Cables must pass through the centre of a robot joint, and the output's angle must be read at its far end. Zero is the gear-side face of the output hub, positive toward the motor.

The hub's bore is 25 H6. On its face sits a cup gear's boss, 3 mm thick, 45 mm across, bore 25 mm, held by eight M5 screws on a 35.5 mm circle; your part clamps it there and centres it. A bearing 25 × 32 × 4 mm sits at +80.8 mm inside the motor shaft. It must be able to slide along your part, and small errors of alignment must not overload it. An encoder ring with a 25 mm bore lies from +85.4 to +90.5 mm. The motor shaft round you turns at 3,000 rpm; its bore is 28 mm at the narrowest. A cable liner of 21.9 mm goes inside. The gear drives up to 180 N m. 1,500 a year.

The gear's torque goes straight from cup to hub, so the long part of this shaft only carries an encoder ring and meets a small bearing. It can be thin, and it should be: it is held at the hub and also guided 81 mm away.

It is turned from 7075-T6 with a 22 mm bore and a 25.6 mm stem, a wall of 1.8 mm. An offset of 0.02 mm then loads the bearing with about 90 N; steel of the same size would give nearly three times as much. The stem keeps 1.2 mm from the motor shaft's narrowest bore.

A 45 mm flange, 3 mm thick, spreads the eight screws' pressure over the cup's boss. Ahead of it a 24.99 mm pilot runs through the boss and 4 mm into the hub, and so centres one on the other.

The far end steps down to 24.99 mm. The bearing slides there and stays 0.6 mm clear of the step.

The model, in CadQuery:

```python
"""Large hollow shaft. The hub's gear-side face, zero in the brief, is at z = -43 here; +z points toward the motor."""

import math
import cadquery as cq

CLEARANCE = {2.5: 2.9, 3: 3.4, 4: 4.5, 5: 5.5}
SNUG = 0.01  # play of the pilots that centre gear, bearings and encoder rings
BREAK = 0.3  # broken edge
LEAD_IN = 0.5
CLAMP_PILOT = 2
HUB_PLACES = 8
WEB = 4
SUPPORT_WIDTH, SUPPORT_STEP = 4, 0.6
PRELOAD_WASHER = 1.2
BELL_LIP = 1
BELL_RECESS = 2.1
STANDOFF = 6
PLATE_WEB = 2
READER_HEIGHT = 1
READER_GAP = 0.5
CODE_DISC, CODE_HUB, CODE_SHIFT = 1.2, 3.9, 0.6  # the output's encoder ring, and how far both rings can be shifted

front = -60  # the housing's face at the output
roller = (70, 100, 13)  # crossed roller bearing
hub_shoulder = 2
spline = 10
cup = 21.8
boss_d, boss = 45, 3
cup_screw, cup_circle = (5, 12), 35.5
hollow_d, hollow_bore, hollow_flange = 25, 22, 3
carrier_wall = 6.9
ball = (40, 52, 7)
stack = 15
winding = 5.5

# stations that the joint's parts stack up to along z
roller_0 = front + CLAMP_PILOT
roller_1 = roller_0 + roller[2]
hub_1 = roller_1 + hub_shoulder
boss_1 = hub_1 + boss
hollow_0 = hub_1 - 4
spline_0 = hub_1 + cup
spline_1 = spline_0 + spline
web_1 = spline_1 + WEB
wall_1 = web_1 + carrier_wall
stack_0 = wall_1 + 1 + winding
rotor_1 = stack_0 + stack + 2
rear_ball = rotor_1 + 0.5
preload = rear_ball + ball[2]
bell_lip = preload + PRELOAD_WASHER + BELL_LIP
bell_1 = bell_lip + BELL_RECESS
plate_0 = bell_1 + STANDOFF
board_0 = plate_0 + PLATE_WEB + STANDOFF
code_1 = board_0 - READER_HEIGHT - READER_GAP
code_hub = code_1 - CODE_DISC - CODE_HUB
support_0 = code_hub - CODE_SHIFT - SUPPORT_WIDTH


def broken(corners):
    """A closed outline of (diameter, z) corners; a third number chamfers that corner."""
    points = []
    for k, (d, z, *size) in enumerate(corners):
        for other in (corners[k - 1], corners[(k + 1) % len(corners)]) if size else ():
            share = size[0] / math.hypot((other[0] - d) / 2, other[1] - z)
            points.append((d + (other[0] - d) * share, z + (other[1] - z) * share))
        points += [] if size else [(d, z)]
    return points


# Light and thin, so that it gives to the support bearing, which slides on its end and stays clear of the step.
d, stem, back, step = hollow_d - SNUG, hollow_d + SUPPORT_STEP, boss_1 + hollow_flange, support_0 - CODE_SHIFT
outside = [
    (d, hollow_0, BREAK),
    (d, boss_1),
    (boss_d, boss_1, BREAK),
    (boss_d, back, BREAK),
    (stem, back),
    (stem, step - LEAD_IN),
    (d, step),
    (d, code_1, BREAK),
]
inside = [(hollow_bore, hollow_0, BREAK), (hollow_bore, code_1, BREAK)]

shaft = (
    cq.Workplane("XZ")
    .polyline([(d / 2, z) for d, z in broken(outside + inside[::-1])])
    .close()
    .revolve(360, (0, 0, 0), (0, 1, 0))
)

holes = (
    cq.Workplane("XY", origin=(0, 0, boss_1))
    .polarArray(cup_circle / 2, 0, 360, HUB_PLACES)
    .circle(CLEARANCE[cup_screw[0]] / 2)
    .extrude(hollow_flange)
)

result = shaft.cut(holes)
```
